The nose of a quadcopter needs one housing for its flight camera, an action camera and a control antenna. It stands on a plate 26 mm wide, round-ended at y −32.5, and is held by two 3.5 mm standoffs at (±10.2, 0) between that plate at z 0 and another at z 25, whose front edge is at y −3.2; the datum is midway between them and forward is −y. The flight camera is 20 mm wide and 23.3 mm high, reaches 5 mm behind and 7.5 mm ahead of its M2 side screws, which are 16 mm apart, and looks up by 30°. A 19 mm camera with adjustable tilt is the alternative. Above sits an action camera on two 3 mm fingers of 7.5 mm radius and an M5 screw, and in front a T-shaped antenna 3.5 mm thick. Nothing may rise above z 45. Accelerations reach 110 m/s²; 500 are needed a year.

Three devices at different angles, with undercuts between them, make this a printed piece. PA12 from powder needs no supports and can flex where the camera goes in.

Sleeves bored 3.7 mm slip over the standoffs, two at the bottom and two at the top, and the plates shut them in without screws. The lower pair is cut open to 18 mm apart. Before the canopy is mounted, the 20 mm camera enters from behind while the 1.3 mm cheeks spread by 1 mm each. The 2.8 mm mouths still hold the 3.5 mm standoffs.

Two round holes in each cheek fix the large camera at 30°. A pivot hole with a curved slot sets the smaller one.

An oval hood with 2.2 mm walls shields the lens and carries three lugs with 3.2 mm gaps for the action camera's fingers. They end at z 40.6. Two rings ahead of the chin, bored 3.7 mm, hold the antenna.

The part in CadQuery (millimetres):

```python
"""Canopy."""

from math import cos, radians, sin, tan
import cadquery as cq

PLATE_T = 2
ARM_T = 4
CLEAR_H = 19
FOOT_H = 2.2
BOTTOM_Z = FOOT_H  # layer heights count from the floor; the canopy's z 0 is at ARM_Z, on top of the bottom plate
ARM_Z = BOTTOM_Z + PLATE_T
MIDDLE_Z = ARM_Z + ARM_T
DECK_Z = MIDDLE_Z + PLATE_T
TOP_Z = DECK_Z + CLEAR_H
M2_CLEAR = 2.2
M5_CLEAR = 5.2
CAMERA_W, CAMERA_H, CAMERA_PITCH = 20, 23.3, 16  # DJI O4 Pro camera: width, height, and pitch of its M2 side screws
GOPRO_FINGER_R = 7.5  # GoPro mount: fingers 3 thick on an M5 screw
POST_D = 3.5
FRONT_POST = (10.2, -37)
LONG_POST_L = TOP_Z - ARM_Z
SCREW_HEAD_D = 3.8
NOSE_W, NOSE_Y = 26, -69.5
PLAY, FIT = 0.2, 0.1  # a side, round what goes in freely and what is pushed in
SLEEVE_BORE = POST_D + 2 * FIT
BORE_LEAD = 0.3
CANOPY_H = LONG_POST_L
LOWER_SLEEVE_H, UPPER_SLEEVE_Z, CANOPY_SLEEVE_D = 7.4, 20.4, 6.6
SLEEVE_GAP = 18  # the lower sleeves are open toward each other to let the camera by; nylon cheeks spread less than rubbery ones
BAY_W = CAMERA_W + PLAY
CHEEK_X, RAIL_X = 11.4, 12.8
HOOD_AT, HOOD_TILT = (-28.9, 22.1), 33
HOOD_W, HOOD_H, HOOD_WALL, HOOD_L, HOOD_EDGE_R = 22.6, 32.6, 2.2, 5.6, 0.7
BORE_L = 4.6  # behind it the hood opens out to the cheeks
COLLAR_AT, COLLAR_TILT, COLLAR_L, COLLAR_EDGE_R = (-30.6, 14.2), 40, 3.9, 0.6  # a round jaw behind the hood, which runs up into the rails
ROOF_Z = 22.8
RAIL_UNDERSIDE = [(0, CANOPY_H, 0), (0, UPPER_SLEEVE_Z, 0), (-6, UPPER_SLEEVE_Z, 10)]
RAIL_KNEE, RAIL_BROW = 12.8, 23  # so far up the collar begin the rail's underside and the roof's top
KNEE_HOLE_AT, KNEE_HOLE_WAY, KNEE_HOLE_D, KNEE_HOLE_L = (11.3, -19.2, 25.1), (1, -1, 1.2), 3.6, 12  # slantwise through each knee into the bay
SHOULDER_Y, SHOULDER_Z, SHOULDER_R = -8.5, 24.5, 16.5  # lowest point and radius of a rail's top
SHOULDER_RISE, SHOULDER_COVE_R = 4, 7  # a cove sweeps from there up to the lugs
CHIN_H, CHIN_Y = 3.2, NOSE_Y + NOSE_W / 2 - FRONT_POST[1]
CHEEK = [(0, 0, 0), (-22, 0, 0), (-22, 6, 0), (-28.5, 12, 0), (-27, 15, 0), (-19.5, 15, 1), (-15.3, 19.6, 1.5),
         (-16.5, 23.5, 0), (-9.4, 23.5, 0), (-9.4, 18.2, 2), (-11.4, 15.8, 2.5), (-4, LOWER_SLEEVE_H, 2), (0, LOWER_SLEEVE_H, 0)]
JAW_WINDOW = [(-26.2, 13.2, 2), (-30.8, 11.6, 1.8), (-27, 5, 0), (-22, 5, 0), (-22, 7.8, 4)]
JAW_WINDOW_X = 3.2  # the windows leave the jaw whole over this half width
HEEL = [(0, 0, 0), (-10.5, 0, 0), (-10.5, 3, 1), (-4.5, LOWER_SLEEVE_H, 2), (0, LOWER_SLEEVE_H, 0)]
BAY_BACK, BAY_FRONT, BAY_CORNER_R = 5.2, 7.7, 3  # room for the O4 camera's body, from its screws
SWING_W, SWING_R = 19.4, 10.4  # room for a 19 mm camera to tilt about its pivot
THROAT_L = 14  # from the hood's rim to the end of the vault behind it
CHIN_WINDOW = [(0, -28.5, 0), (BAY_W / 2, -28.5, 9), (BAY_W / 2, 0, 0), (0, 0, 0)]  # off the frame, the camera goes in from behind with the thin cheeks spread
CAMERA_PIVOT, CAMERA_TILT = (-14.6, 15), 30
TILT_SLOT_R, TILT_SLOT_W, TILT_SLOT_FROM, TILT_SLOT_SWEEP = 6, 2.4, 222, 48  # for a 19 mm camera, which takes 0.5 washers inside the cheeks
O4_SCREWS_AT = (-15.6, 12.6)  # two round holes hold the O4 camera at its tilt
O4_SEAT_D = SCREW_HEAD_D + 2 * PLAY  # the rail is cut back to the cheek round the head of the upper M2 screw
LUG_AT, LUG_R = (-9.9, 34.8), 5.8  # GoPro mount: three lugs, M5 screw
LUG_SPAN, LUG_T, LUG_GAP = 18.6, 2.9, 3.2
LUG_RIM, LUG_RECESS, LUG_RECESS_R = 1.2, 2, 7
LUG_FLOOR_T = 1  # under the gaps between the lugs
LUG_BLEND_R, LUG_FLARE_R = 2.4, 14  # the lugs flare into the hood, in front and at the sides
FORK_X, RING_W = 13.6, 3.5
RING_AT, RING_D, RING_BLEND_R = (-43.6, 2.8), 7.2, 2
RING_BORE = 3.5 + 2 * FIT  # the rings hold a T-shaped control antenna, 3.5 thick
FORK_EDGE = [(0, -30, 0), (5, -30, 0), (5, -34.3, 1), (FORK_X, -34.3, 6), (FORK_X, RING_AT[0] - RING_D, 0),
             (FORK_X - RING_W, RING_AT[0] - RING_D, 0), (FORK_X - RING_W, -37.6, 2.5), (0, -37.6, 0)]


def side(x):
    """A workplane for side shapes, drawn in y and z, at x."""
    return cq.Workplane("YZ", origin=(x, 0, 0))


def outline(workplane, corners):
    """A closed outline through corners (x, y, radius), each rounded by its radius."""
    points = [cq.Vector(x, y) for x, y, _ in corners]
    rounds = []
    for before, here, after, (_, _, r) in zip(points[-1:] + points, points, points[1:] + points[:1], corners):
        a, b = (before - here).normalized(), (after - here).normalized()
        half = a.getAngle(b) / 2
        middle = here + (a + b).normalized() * (r / sin(half) - r)
        rounds.append((here + a * (r / tan(half)), middle, here + b * (r / tan(half)), r))
    at = rounds[-1][2]
    path = workplane.moveTo(at.x, at.y)
    for start, middle, end, r in rounds:
        if (start - at).Length > 1e-6:
            path = path.lineTo(start.x, start.y)
        if r:
            path = path.threePointArc(middle, end)
        at = end
    return path.close()


def flipped(corners):
    return [(-x, y, r) for x, y, r in corners]


def symmetric(half):
    """The whole outline of a half outline that starts and ends on the centre line."""
    whole = half + flipped(half[-2:0:-1])
    return outline(cq.Workplane("XY"), [c for c in whole if c[0] or c[2]])


def pair(x, y):
    return [(x, y), (-x, y)]


def both_sides(corners, inner, outer):
    """A side shape as two slabs, from inner to outer on each side of the centre plane."""
    return outline(side(inner), corners).extrude(outer - inner).mirror("YZ", union=True)


def leaning(at, tilt):
    """A plane through y, z that faces forward and up by tilt; its y runs up the slope."""
    return cq.Plane((0, *at), (1, 0, 0), (0, -cos(radians(tilt)), sin(radians(tilt))))


def side_of(plane, up, back):
    """A place up a leaning plane and back from it, as y and z."""
    return plane.toWorldCoords((0, up, -back)).toTuple()[1:]


def lug_outline(foot_z, inset=0, foot_r=0):
    """An upright back and a front that leans as the hood does, both tangent to the round top."""
    (y, z), r, tilt = LUG_AT, LUG_R - inset, radians(HOOD_TILT)
    peak = z + r / sin(tilt) + r / tan(tilt)
    return [(y + r - (peak - foot_z) * tan(tilt), foot_z, foot_r), (y + r, foot_z, 0), (y + r, peak, r)]


def hood_ring():
    hood = leaning(HOOD_AT, HOOD_TILT)
    return (
        cq.Workplane(hood)
        .slot2D(HOOD_H, HOOD_W, 90)
        .extrude(-HOOD_L)
        .faces(cq.NearestToPointSelector(hood.origin.toTuple()))
        .edges()
        .fillet(HOOD_EDGE_R)
    )


def lug_block():
    """The three lugs in one block that flares into the hood, with a recess each side for the clamp screw's head and nut."""
    hood, ring, half = leaning(HOOD_AT, HOOD_TILT), hood_ring(), LUG_SPAN / 2
    x = half + LUG_FLARE_R
    y = ((HOOD_W / 2 - FIT + LUG_FLARE_R) ** 2 - x**2) ** 0.5  # the flare's centre, from that of the hood's upper round
    lugs = outline(side(-HOOD_W), lug_outline(0)).extrude(2 * HOOD_W).union(ring)
    front = lugs.faces().filter(lambda f: len(f.innerWires()) > 0).val()
    lugs = lugs.newObject(front.innerWires()[0].Edges()).fillet(LUG_BLEND_R)
    upper_round = cq.Workplane(hood).workplane(offset=1).center(0, (HOOD_H - HOOD_W) / 2).plane
    flare = (
        cq.Workplane(upper_round)
        .polyline([(0, 0), (x, y), (half, y), (half, HOOD_H), (-half, HOOD_H), (-half, y), (-x, y)])
        .close()
        .extrude(-HOOD_H)
        .cut(cq.Workplane(upper_round).pushPoints(pair(x, y)).circle(LUG_FLARE_R).extrude(-HOOD_H))
    )
    return (
        lugs.intersect(flare)
        .cut(cq.Workplane("XY").rect(4 * HOOD_W, 4 * HOOD_W).extrude(ROOF_Z))
        .cut(both_sides(lug_outline(SHOULDER_Z - PLAY, LUG_RIM, LUG_RECESS_R), half - LUG_RECESS, HOOD_W))
        .union(ring)
    )


def cage():
    """The collar round the hood's lower half, the rails from it back to the standoffs, and the roof between them with its shoulders."""
    collar, back, wall = leaning(COLLAR_AT, COLLAR_TILT), LUG_AT[0] + LUG_R, LUG_SPAN / 2 - LUG_RECESS - PLAY
    brow = side_of(collar, RAIL_BROW, 0)
    corners = [(*side_of(collar, -2 * RAIL_X, 0), 0), (*brow, 0), (back, brow[1], 0), (back, CANOPY_H, 0), *RAIL_UNDERSIDE,
               (*side_of(collar, RAIL_KNEE, COLLAR_L), 1.5), (*side_of(collar, -2 * RAIL_X, COLLAR_L), 0)]
    jaw = (
        cq.Workplane(collar)
        .workplane(offset=1)
        .center(0, HOOD_H)
        .slot2D(2 * HOOD_H + 2 * RAIL_X, 2 * RAIL_X, 90)
        .extrude(-HOOD_H)
    )
    frame = (
        outline(side(-FORK_X), corners)
        .extrude(2 * FORK_X)
        .intersect(jaw)
        .faces(cq.DirectionMinMaxSelector(collar.zDir))
        .edges("not >Z")
        .fillet(COLLAR_EDGE_R)
    )
    axis_z = SHOULDER_Z + SHOULDER_R
    shoulders = (
        cq.Workplane("XZ", origin=(0, SHOULDER_Y, 0))
        .moveTo(wall, SHOULDER_Z + SHOULDER_RISE)
        .radiusArc((FORK_X, SHOULDER_Z), -SHOULDER_COVE_R)
        .lineTo(FORK_X, axis_z)
        .lineTo(wall, axis_z)
        .close()
        .revolve(360, (0, axis_z, 0), (1, axis_z, 0))
        .mirror("YZ", union=True)
    )
    return frame.cut(shoulders)


def antenna_fork():
    """Two prongs ahead of the chin; each blends into a ring, which is flat below."""
    bore = led_bore(RING_BORE, RING_W).rotate((0, 0, 0), (0, 1, 0), 90)
    fork = (
        side(-2 * FORK_X)
        .center(RING_AT[0], 0)
        .rect(-RING_AT[0], CHIN_H, centered=False)
        .extrude(4 * FORK_X)
        .union(side(-2 * FORK_X).moveTo(*RING_AT).circle(RING_D / 2).extrude(4 * FORK_X))
        .edges(cq.NearestToPointSelector((0, RING_AT[0] + RING_D / 2, CHIN_H)))
        .fillet(RING_BLEND_R)
        .intersect(symmetric(FORK_EDGE).extrude(RING_D))
    )
    for x in (FORK_X - RING_W, -FORK_X):
        fork = fork.cut(bore.translate((x, *RING_AT)))
    return fork


def lens_way():
    """The hood's short bore and the wider vault behind it; both duck under the floor between the lugs."""
    hood, height = leaning(HOOD_AT, HOOD_TILT), HOOD_H - 2 * HOOD_WALL
    vault = (
        cq.Workplane(hood)
        .workplane(offset=-BORE_L)
        .slot2D(height - 2 * PLAY, CAMERA_W, 90)
        .extrude(BORE_L - THROAT_L)
    )
    lug_floor = side(-HOOD_W).moveTo(*LUG_AT).circle(GOPRO_FINGER_R + PLAY + LUG_FLOOR_T).extrude(2 * HOOD_W)
    return (
        cq.Workplane(hood)
        .slot2D(height, HOOD_W - 2 * HOOD_WALL, 90)
        .extrude(-THROAT_L)
        .union(vault)
        .cut(lug_floor)
    )


def camera_room():
    """Room for either camera between the cheeks, open downward and to the rear."""
    camera = leaning(O4_SCREWS_AT, CAMERA_TILT)
    ahead = cq.Workplane(camera).workplane(offset=BAY_FRONT).rect(4 * HOOD_W, 4 * HOOD_W).extrude(2 * HOOD_H)
    bay = (
        cq.Workplane(camera)
        .workplane(offset=-BAY_BACK)
        .rect(BAY_W, CAMERA_H + 2 * PLAY)
        .extrude(BAY_BACK + BAY_FRONT)
        .edges(cq.ParallelDirSelector(camera.zDir))
        .fillet(BAY_CORNER_R)
    )
    swing = (
        side(-SWING_W / 2)
        .moveTo(*CAMERA_PIVOT)
        .circle(SWING_R)
        .extrude(SWING_W)
        .edges("%CIRCLE")
        .fillet(BAY_CORNER_R)
    )
    return symmetric(CHIN_WINDOW).extrude(ROOF_Z).cut(ahead).union(bay).union(swing)


def led_bore(d, length):
    """What is cut out for a bore along z, with a lead-in at its mouth and at its far end."""
    r = d / 2
    return (
        cq.Workplane("XZ")
        .polyline([(0, 0), (r + BORE_LEAD, 0), (r, BORE_LEAD), (r, length - BORE_LEAD), (r + BORE_LEAD, length), (0, length)])
        .close()
        .revolve(360, (0, 0, 0), (0, 1, 0))
    )


def finger_room():
    """The gaps between the lugs."""
    return (
        side(LUG_T / 2)
        .center(LUG_AT[0], LUG_AT[1] + LUG_R)
        .slot2D(2 * LUG_R + 2 * (GOPRO_FINGER_R + PLAY), 2 * (GOPRO_FINGER_R + PLAY), 90)
        .extrude(LUG_GAP)
        .mirror("YZ", union=True)
    )


def tilt_slots():
    """A slot curved round the camera's pivot, through both cheeks."""
    near, far = TILT_SLOT_R - TILT_SLOT_W / 2, TILT_SLOT_R + TILT_SLOT_W / 2
    start, middle, end = [
        cq.Vector(cos(radians(TILT_SLOT_FROM + a)), sin(radians(TILT_SLOT_FROM + a)))
        for a in (0, TILT_SLOT_SWEEP / 2, TILT_SLOT_SWEEP)
    ]
    return (
        side(-FORK_X)
        .center(*CAMERA_PIVOT)
        .moveTo(far * start.x, far * start.y)
        .threePointArc(middle * far, end * far)
        .tangentArcPoint(end * near, relative=False)
        .threePointArc(middle * near, start * near)
        .tangentArcPoint(start * far, relative=False)
        .close()
        .extrude(2 * FORK_X)
    )


posts, inner = pair(FRONT_POST[0], 0), BAY_W / 2

# hood with lugs, collar with rails, and the fork
canopy = lug_block().union(cage()).union(antenna_fork())

# cheeks with their heels and windows, and the chin, on the nose of the bottom plate
chin = (
    cq.Workplane("XY")
    .moveTo(-NOSE_W / 2, CHIN_Y)
    .threePointArc((0, CHIN_Y - NOSE_W / 2), (NOSE_W / 2, CHIN_Y))
    .close()
    .extrude(CHIN_H)
)
canopy = (
    canopy.union(both_sides(CHEEK, inner, CHEEK_X))
    .union(both_sides(HEEL, inner, RAIL_X))
    .cut(both_sides(JAW_WINDOW, JAW_WINDOW_X, FORK_X))
    .union(chin)
)

# room for the camera, and the gaps between the lugs
canopy = canopy.cut(lens_way()).cut(camera_room()).cut(finger_room())

# sleeves on the standoffs, and the camera's way between the lower two
for z, height in ((0, LOWER_SLEEVE_H), (UPPER_SLEEVE_Z, CANOPY_H - UPPER_SLEEVE_Z)):
    sleeves = cq.Workplane("XY", origin=(0, 0, z)).pushPoints(posts).circle(CANOPY_SLEEVE_D / 2).extrude(height)
    canopy = canopy.union(sleeves)
    for x, y in posts:
        canopy = canopy.cut(led_bore(SLEEVE_BORE, height).translate((x, y, z)))
canopy = canopy.cut(cq.Workplane("XY").rect(SLEEVE_GAP, CANOPY_SLEEVE_D).extrude(LOWER_SLEEVE_H))

# screw holes and tilt slots, seats for the upper screws' heads, then the knee holes
camera = leaning(O4_SCREWS_AT, CAMERA_TILT)
lower_screw, upper_screw = [side_of(camera, up, 0) for up in (-CAMERA_PITCH / 2, CAMERA_PITCH / 2)]
seats = (
    side(CHEEK_X)
    .moveTo(*upper_screw)
    .circle(O4_SEAT_D / 2)
    .extrude(FORK_X - CHEEK_X)
    .mirror("YZ", union=True)
)
knee_holes = (
    cq.Workplane(cq.Plane(KNEE_HOLE_AT, normal=KNEE_HOLE_WAY))
    .cylinder(KNEE_HOLE_L, KNEE_HOLE_D / 2)
    .mirror("YZ", union=True)
)
canopy = (
    canopy.cut(side(-FORK_X).moveTo(*LUG_AT).circle(M5_CLEAR / 2).extrude(2 * FORK_X))
    .cut(side(-FORK_X).pushPoints([CAMERA_PIVOT, lower_screw, upper_screw]).circle(M2_CLEAR / 2).extrude(2 * FORK_X))
    .cut(tilt_slots())
    .cut(seats)
    .cut(knee_holes)
)

result = canopy
```
